This plate is the middle deck of an ion source: it caps the magnet, spreads the gas and carries the anode group (about 1.2 kg). 150 a year; nonmagnetic, vacuum, about 500 °C.

Heights are from the lower tie rods' shoulders; R is radius.

- Upper tie rods stand at +7. Shell bore 137.6 mm.
- R57: 10-32 tie studs at 0°, 180°; turning 8 mm rods at 135°, 315°; insulator necks, 7.6 × 3 mm from both faces, at 45°, 225°.
- R43.5: 10-32 anode screws at 0°, 90°, 180°, 270°.
- R60, 87°: a 9.5 mm lug passes.
- Magnet: 19 mm, top at +4.5.
- Gas fitting: 10-32, seat at −9, R20, 315°.
- Ring lid: 46.7/24.4 × 1 mm, orifices at R19; 4-40 screws, heads 2.84 mm, at R15, 45°, 225°.
- Reflector: underside at +8, on 12 × 5 mm insulators with the same necks, R31, at 15°, 135°, 255°.

The fitting's seat at −9 and the tie rods' faces at 0 and +7 give a stepped disc. A 135 mm flange, 7 mm thick, carries the rods, and a 76 mm hub reaches 9 mm lower. I turn it from 304 bar, then mill and drill it.

The magnet sits in a 19.5 mm pocket, 14 mm deep. That leaves 0.5 mm above its end and a 2 mm cap.

In the top, a ledge 5 mm deep takes the lid and its screw heads, which need 3.84 mm. Under it runs the gas channel, 5 mm wide and 5 mm deep, between radii 17.5 and 22.5, so the inlet and all orifices open into it.

The reflector's insulators stand in 12.5 mm seats, 4 mm deep. Being 5 mm tall, they hold the reflector 1 mm clear. Their necks and those at radius 57 fit 8 mm holes.

The turning rods get 9 mm holes and the lug 11 mm.

CAD program (FreeCAD, mm):

```python
"""Support plate. Caps the magnet, and holds the ring manifold that feeds the reflector's holes.

z = 0 is the hub's underside, 9 mm below the lower tie rods' shoulders."""

import math
import FreeCAD as App
import Part
from FreeCAD import Vector

NO4_D = 2.84
NO10_D, NO10_CLEAR = 4.83, 5.3
EDGE = 0.4  # broken edges
MAGNET_D, MAGNET_L = 19, 80
ROD_R = 57
TIE_ANGLES, CATHODE_ANGLES, KNOB_ANGLES = (0, 180), (45, 225), (315, 135)
SCREW_R = 43.5
CARRY_ANGLES = (0, 90, 180, 270)
REFLECTOR_R, REFLECTOR_ANGLES = 31, (15, 135, 255)
BAFFLE_R, BAFFLE_ANGLES = 15, (45, 225)
GAS_R = 25
GAS_ANGLE = 315
HEIGHT = 164
SOCKET_T = 12.5
PLUG_T = 25
MAGNET_SEAT = 8
MAGNET_PLAY = 0.5
LEAD_HOLE_R = 60
LEAD_HOLE_ANGLE = 87
INSULATOR_HOLE = 8
TALL = 5
ANODE_SUNK = 22
ANODE_H = 21
ANODE_FOOT_H = 5
BACK_T = 9
PLATE_D, PLATE_T, HUB_D, HUB_T, PLATE_HOLE, LEAD_HOLE_D, INSULATOR_SEAT_D = 135, 7, 76, 16, 9, 11, 12.5
BOSS_D, MANIFOLD_D, LEDGE_DEPTH, CHANNEL_IN, CHANNEL_OUT, CHANNEL_DEPTH = 24, 47, 5, 35, 45, 10
REFLECTOR_GAP = 1
LOOP_PITCH = 5
PLUG_TOP = SOCKET_T + PLUG_T
ANODE_Z = HEIGHT - ANODE_SUNK - ANODE_H
BACK_TOP = ANODE_Z + ANODE_FOOT_H
PLATE_TOP = BACK_TOP - BACK_T - TALL
HUB_Z = PLATE_TOP - HUB_T
MAGNET_Z = PLUG_TOP - MAGNET_SEAT
MAGNET_POCKET = MAGNET_Z + MAGNET_L + MAGNET_PLAY - HUB_Z


def spots(r, *angles):
    return [(r * math.cos(math.radians(a)), r * math.sin(math.radians(a))) for a in angles]


MANIFOLD_INLET = spots(GAS_R - LOOP_PITCH, GAS_ANGLE)
LEAD_HOLE = spots(LEAD_HOLE_R, LEAD_HOLE_ANGLE)


def disc(d, z0, z1, at=(0, 0)):
    return Part.makeCylinder(d / 2, z1 - z0, Vector(at[0], at[1], z0))


def holes(shape, d, z0, z1, at=((0, 0),)):
    for spot in at:
        shape = shape.cut(disc(d, z0, z1, spot))
    return shape


def channel(shape, inner, outer, top, depth):
    ring = disc(outer, top - depth, top).cut(disc(inner, top - depth, top))
    return shape.cut(ring)


def bevel(shape, size, *circles):
    """Chamfers the round edges about the axis that are given as (diameter, height)."""
    edges = [e for e in shape.Edges if isinstance(e.Curve, Part.Circle)
             and any(abs(e.Curve.Radius - d / 2) < 0.001
                     and (e.Curve.Center - Vector(0, 0, z)).Length < 0.001 for d, z in circles)]
    return shape.makeChamfer(size, edges)


plate = disc(HUB_D, 0, HUB_T - PLATE_T)
plate = plate.fuse(disc(PLATE_D, HUB_T - PLATE_T, HUB_T)).removeSplitter()
plate = bevel(plate, EDGE, (HUB_D, 0), (PLATE_D, HUB_T - PLATE_T), (PLATE_D, HUB_T))
plate = channel(plate, BOSS_D, MANIFOLD_D, HUB_T, LEDGE_DEPTH)
plate = channel(plate, CHANNEL_IN, CHANNEL_OUT, HUB_T, CHANNEL_DEPTH)
plate = holes(plate, MAGNET_D + MAGNET_PLAY, 0, MAGNET_POCKET)
plate = holes(plate, NO10_CLEAR, 0, HUB_T, spots(ROD_R, *TIE_ANGLES))
plate = holes(plate, PLATE_HOLE, 0, HUB_T, spots(ROD_R, *KNOB_ANGLES))
plate = holes(plate, LEAD_HOLE_D, 0, HUB_T, LEAD_HOLE)  # passes the anode lead with its lug on
plate = holes(plate, INSULATOR_HOLE, 0, HUB_T,
              spots(ROD_R, *CATHODE_ANGLES) + spots(REFLECTOR_R, *REFLECTOR_ANGLES))
plate = holes(plate, INSULATOR_SEAT_D, HUB_T + REFLECTOR_GAP - TALL, HUB_T,
              spots(REFLECTOR_R, *REFLECTOR_ANGLES))
plate = holes(plate, NO10_D, 0, HUB_T, spots(SCREW_R, *CARRY_ANGLES) + MANIFOLD_INLET)
plate = holes(plate, NO4_D, 0, HUB_T, spots(BAFFLE_R, *BAFFLE_ANGLES))

result = plate
Part.show(result)
```
